This hollow shaft carries a drill's belt pulley and turns a spindle that slides up and down inside it.

- Datum: the sleeve's lower end, heights upward.
- Two 6203 bearings (bore 17, width 12) sit at 14 to 26 mm and 36 to 48 mm. Only their outer rings have a spacer between them.
- The pulley's bore is a 1 in 10 taper, 22 mm at its lower end, at 57 mm, and narrowing upward to 79 mm. A left-hand M18 x 1.5 nut, 6 mm high, draws it down with 40 N m.
- The spindle is 11.8 mm across, with four keyways 3 mm wide and 8.5 mm across their floors. It slides 60 mm, and at its lowest reaches only 29 mm into the sleeve.
- 15 N m; up to 2,573 rpm; greased.
- 5,000 a year.

C45, turned from the top for taper, thread and bore, then from below for the bearings' seat. The keys are broached and the seat is ground.

The four keys fill only the lowest 36 mm. At its lowest the spindle reaches 29 mm, so longer keys would add nothing there. Above them the bore opens to 12.1 mm, which shortens the broaching and lets the spindle pass.

The upper bearing stops against a 22 mm shoulder, and a circlip groove under the lower one holds the pair. Below the groove the outside drops to 16.5 mm, so the bearings start on easily.

The taper centres the pulley without a key. At 40 N m the nut pulls with about 11 kN, and the taper then holds roughly 85 N m at a friction of 0.15, against 15 needed. A 16 mm relief groove separates taper and thread. Its wall is still 1.95 mm, and the nut's pull stresses it to about 130 MPa.

CAD program (CadQuery, mm):

```python
"""Drive sleeve."""

import cadquery as cq

PRESS = 0.02
NIP = 0.005
SPLINE_D, SPLINE_ROOT, SPLINE_W, SPLINE_PLAY, SPLINE_CORNER = 11.9, 8.7, 3, 0.1, 0.2
RELIEF_W, RELIEF_DEEP, CLIP_GROOVE_W = 1.3, 0.25, 1.1
BEARINGS = {6201: (12, 32, 10, 18.4), 6202: (15, 35, 11, 21.4), 6203: (17, 40, 12, 24.4), 6205: (25, 52, 15, 33.6), 6902: (15, 28, 7, 19.2)}
SLEEVE_Z, SLEEVE_L, SLEEVE_SPLINE_L, SLEEVE_BEARING_Z, SPACER_L = 1401, 87, 36, 1415, 10
SLEEVE_STACK = 2 * BEARINGS[6203][2] + SPACER_L
SEAT_D, SEAT_TAPER, SEAT_Z = 22, 0.1, 1458
SLEEVE_BORE, SLEEVE_THREAD_D, SLEEVE_THREAD_L, SLEEVE_RELIEF = 12.1, 18, 9, (16, 3)
SHAFT_CLIPS = {12: (11.5, 1, 3.3, 1.8, 3.3), 15: (14.3, 1, 3.6, 2.2, 3.3), 17: (16.2, 1, 3.8, 2.3, 3.3)}


def relieved(r, shoulder, way=1):
    """The points of a relief groove that leads from a shoulder to a ground seat."""
    return [(r - RELIEF_DEEP, shoulder), (r - RELIEF_DEEP, shoulder + way * RELIEF_W), (r, shoulder + way * RELIEF_W)]


def clip_groove(r, floor, z, width=CLIP_GROOVE_W):
    """The points of a circlip's groove, from z upward."""
    return [(r, z), (floor, z), (floor, z + width), (r, z + width)]


def spline_outline():
    """The sleeve's bore, with four keys."""
    inner = SPLINE_ROOT / 2 + 0.1
    return (
        cq.Sketch()
        .circle(SPLINE_D / 2)
        .parray((SPLINE_ROOT + SPLINE_D) / 2, 0, 360, 4)
        .rect(SPLINE_D, SPLINE_W - SPLINE_PLAY, mode="s")
        .reset()
        .vertices(cq.selectors.BoxSelector((-inner, -inner, -1), (inner, inner, 1)))
        .fillet(SPLINE_CORNER)
        .reset()
    )


r, low, big, major = (BEARINGS[6203][0] + NIP) / 2, SLEEVE_BEARING_Z - SLEEVE_Z, (SEAT_D + PRESS) / 2, SLEEVE_THREAD_D / 2
seat, thread, (relief_d, relief_w) = SEAT_Z - SLEEVE_Z, SLEEVE_L - SLEEVE_THREAD_L, SLEEVE_RELIEF
sleeve = (
    cq.Workplane("XZ")
    .polyline([(0, 0), (r - RELIEF_DEEP, 0), (r - RELIEF_DEEP, low - 5), (r, low - 4), *clip_groove(r, SHAFT_CLIPS[17][0] / 2, low - CLIP_GROOVE_W),
               *relieved(r, low + SLEEVE_STACK, -1)[::-1],
               (big, low + SLEEVE_STACK), (big, seat), (big - SEAT_TAPER * (thread - relief_w - seat) / 2, thread - relief_w),
               (relief_d / 2, thread - relief_w), (relief_d / 2, thread),
               (major, thread), (major, SLEEVE_L - 0.8), (major - 0.8, SLEEVE_L),  # M18 x 1.5, left-hand; its nut is tightened to 40 N m
               (SLEEVE_BORE / 2, SLEEVE_L), (SLEEVE_BORE / 2, SLEEVE_SPLINE_L), (0, SLEEVE_SPLINE_L)])
    .close()
    .revolve(360, (0, 0, 0), (0, 1, 0))
)
sleeve = sleeve.cut(cq.Workplane("XY").placeSketch(spline_outline()).extrude(SLEEVE_SPLINE_L))

result = sleeve
```
